- Needed: 60,000 a year, one for each toy robot.
- Job: keep a 27 mm, 6 g speaker pressed against the inside of the robot's back, without rattling, also when the toy is dropped.
- Datum: speaker axis, at the inner face of the back wall; heights are measured into the body.
- Speaker: rear face at 6.5 mm, magnet 13 mm across.
- Foam washer stuck on the magnet: 9 mm bore, 15 mm outside, 3 mm thick when free, to be squeezed to 2.1.
- Wall bosses: two, 4.4 mm across with 1.7 mm pilot holes, 17 mm either side of the axis, ending at 8.6 mm.
- Indoors, dry.

The bosses end at 8.6 mm, exactly where the squeezed foam ends (6.5 + 2.1). A flat piece across them therefore sets the squeeze by itself, and no one has to judge how tight the screws should be.

I make it a strap with round ends, 40 mm long, 6 wide and 1.5 thick. The strap crosses the foam on both sides of its bore, so it presses evenly, and it leaves the rest of the speaker's back open. Two 2.4 mm holes clear 2.2 mm tapping screws.

It has no top or bottom and no left or right, so it cannot be fitted wrongly. ABS moulded in a plain flat cavity is enough for a dry part that only holds foam down. Whether 1.5 mm is stiff enough in a fall on the robot's front is to be tested.

CAD program (OpenSCAD, mm):

```openscad
// Speaker clamp, drawn where it sits in the robot: X across, Y toward the back, Z up.
// The brief's datum lies at (0, 24, 151), and its heights run toward -Y.

$fn = 96;

WALL = 2;
SMALL_CLEAR = 2.4;
SMALL_FLOOR = 1.5;
PELVIS_BACK = 26;
SPEAKER_Z = 151;
SPEAKER_HIGH = 6.5;
FOAM_GAP = 2.1;
SPEAKER_SCREWS = [for (s = [1, -1]) [s * 17, SPEAKER_Z]];

seat = PELVIS_BACK - WALL - SPEAKER_HIGH - FOAM_GAP;

module speaker_clamp() {
    translate([0, seat, 0])
        rotate([90, 0, 0])
            linear_extrude(SMALL_FLOOR)
                difference() {
                    hull()
                        for (f = SPEAKER_SCREWS)
                            translate(f) circle(d = 6);
                    for (f = SPEAKER_SCREWS)
                        translate(f) circle(d = SMALL_CLEAR);
                }
}

speaker_clamp();
```
